Design the lever that pushes a gas valve open in a cryopump's drive, swinging on a 4 mm pin inside a dry bush, 5.53 mm outside and 6 mm long, in a fork 7.2 mm wide. Measured from the pin, a cam roller 32 mm across and 7 mm wide bears from above at 24 mm along, its axis 20.3 mm up and dipping 1.2 mm; the valve's 7 mm stem ends 38 mm along and 5.7 mm down, needs 1.4 mm of travel, and its lash must be adjustable to 0.3 mm at the roller, while a turning disc passes 4 mm to one side of the lever's mid-plane. The valve resists with 32 N of spring plus 1.3 N/mm² x 47.8 mm² of gas, 94 N in all, 72 times a minute for 12,000 hours in oil-free helium; yearly need is 600.

The arms give the travel asked for: (1.2 - 0.3) x 38/24 = 1.4 mm. The roller meets the lever 52 million times without oil, pressing with 94 x 38/24 = 149 N. That calls for a hard track, so the lever is milled from 420 bar, and the track is induction hardened and ground.

The section is 7 mm wide and 8 mm high. Bending peaks under the roller at 94 x 14 / (7 x 8²/6) = 18 MPa. The width matches the roller, leaves 0.1 mm a side in the fork and clears the disc by 0.5 mm.

A 5.5 mm hole takes the bush as a press fit, with 1.25 mm of steel above and below. At the other end an M4 thread runs through the full height. Its screw reaches the 1.7 mm down to the valve stem and sets the lash.

The model, in FreeCAD:

```python
"""Rocker."""

import FreeCAD as App
import Part
from FreeCAD import Vector

PIVOT_X, VALVE_X = 24, 14
ROCKER_H, ROCKER_T, ROCKER_ROUND, ROCKER_HOLE, ROCKER_L = 8, 7, 1, 5.5, PIVOT_X + VALVE_X

rocker = Part.makeBox(
    ROCKER_L + ROCKER_H, ROCKER_T, ROCKER_H,
    Vector(-ROCKER_L - ROCKER_H / 2, -ROCKER_T / 2, -ROCKER_H / 2),
)
corners = [e for e in rocker.Edges if e.BoundBox.YLength > ROCKER_T / 2]
rocker = rocker.makeFillet(ROCKER_ROUND, corners)

pivot_hole = Part.makeCylinder(
    ROCKER_HOLE / 2, ROCKER_T, Vector(0, -ROCKER_T / 2, 0), Vector(0, 1, 0)
)
valve_hole = Part.makeCylinder(4 / 2, ROCKER_H, Vector(-ROCKER_L, 0, -ROCKER_H / 2))
rocker = rocker.cut(pivot_hole).cut(valve_hole)

result = rocker
Part.show(result)
```
